In a pallet stacker, swinging fingers hold up the stack. Each needs a housing around its shaft. All sizes are from the shaft's axis, which is horizontal; "inward" is toward the stack.

1. Shaft 30 mm. A flange bearing sits on one side of the housing, with two M12 bolts 117 mm apart, level with the axis. It is on the left side in half of the housings and on the right in the others; one design must serve both. Nuts can't be reached.
2. Finger: 20 mm thick. Closed, its flat underside lies 28 mm below the axis and ends 67 mm inward. It swings up to open.
3. The stack puts up to 1.2 kN on a finger, as far as 150 mm inward.
4. A frame rail lies from 45 to 105 mm inward, its top 40 mm below the axis.
5. A sheet cover closes the top from 5 mm outward to the housing's outer end, and leaves the rest open for the finger. One M6 screw on each side holds it, 200 mm outward and 35 mm above the axis.
6. 48 a year.

The finger's load must reach the rail without twisting the shaft. If the closed finger lies on the housing's floor, it presses hardest where its flat ends, 67 mm inward: 1.2 kN x 150 / 67 = 2.7 kN. That point is right above the rail, so the force goes straight down through the floor.

The housing is a length of S235 channel, 100 x 100 mm with 12 mm walls, welded up from flat bar because no standard channel has this size, and open at the top for the finger's swing. Its floor lies 28 mm below the axis and its underside 40 mm below, on the rail. It is sawn to 360 mm, drilled and tapped, welded to the frame and painted. It starts flush with the rail's inner face, 105 mm inward, and runs 255 mm outward.

The 12 mm walls hold a full M12 thread, so the bearing needs no nuts. Both walls have the same holes, which makes one piece serve either hand. The 40 mm shaft holes leave 5 mm all round. An M6 thread in each wall takes the cover.

The part in build123d (millimetres):

```python
"""Dog housing."""

from functools import cache
from build123d import *

BEARING_HOLES = 117
FRAME_Y = 640
FRAME_TUBE = 60
DOG_Y = 715
DOG_HALF = 28
HOUSING, HOUSING_WALL, HOUSING_L, HOUSING_BORE = 100, 12, 360, 40
FAR = (0, 1, 0)
BOTH = (-1, 1)
CUT = Mode.SUBTRACT
STEEL = "mild steel S235"
ORANGE = "#ee6a17 paint"
pieces = {}


def listed(entry, name=None):
    """Enters a piece in the parts list, under the name of its function."""

    def enter(make):
        title = name or make.__name__.removeprefix("make_").replace("_", " ").capitalize()
        pieces[title] = entry if "bought" in entry else {"folder": make.__name__.removeprefix("make_"), **entry}
        make = cache(make)
        make.title = title
        return make

    return enter


def made(material, finish, **more):
    return listed({"material": material, "finish": finish, **more})


def aim(point, way, across=None):
    """A place whose Z points along way."""
    return Plane(point, x_dir=across, z_dir=way).location


def block(x0, x1, y0, y1, z0, z1, mode=Mode.ADD):
    with Locations(((x0 + x1) / 2, (y0 + y1) / 2, (z0 + z1) / 2)):
        Box(abs(x1 - x0), abs(y1 - y0), abs(z1 - z0), mode=mode)


def boss(d, start, way, length, mode=Mode.ADD):
    with Locations(aim(start, way)):
        Cylinder(d / 2, length, align=(Align.CENTER, Align.CENTER, Align.MIN), mode=mode)


def drill(d, start, way, depth=None):
    """A hole from start, or right through the piece."""
    if depth is None:
        start, depth = Vector(start) - Vector(way) * 500, 1000
    boss(d, start, way, depth, CUT)


HOUSING_IN = FRAME_Y - FRAME_TUBE / 2 - DOG_Y  # its inner end, from the dog shaft
COVER_SCREW = 200, 35


@made(STEEL, ORANGE)
def make_dog_housing():
    """A channel about the dog shaft, +X outward; the closed dog lies on its floor."""
    y, floor = HOUSING / 2, -DOG_HALF
    with BuildPart() as part:
        block(HOUSING_IN, HOUSING_IN + HOUSING_L, -y, y, floor - HOUSING_WALL, floor - HOUSING_WALL + HOUSING)
        block(HOUSING_IN, HOUSING_IN + HOUSING_L, HOUSING_WALL - y, y - HOUSING_WALL, floor, HOUSING, CUT)
        drill(HOUSING_BORE, (0, 0, 0), FAR)
        drill(6, (COVER_SCREW[0], 0, COVER_SCREW[1]), FAR)
        for s in BOTH:
            drill(12, (s * BEARING_HOLES / 2, 0, 0), FAR)
    return part.part


result = make_dog_housing()
```
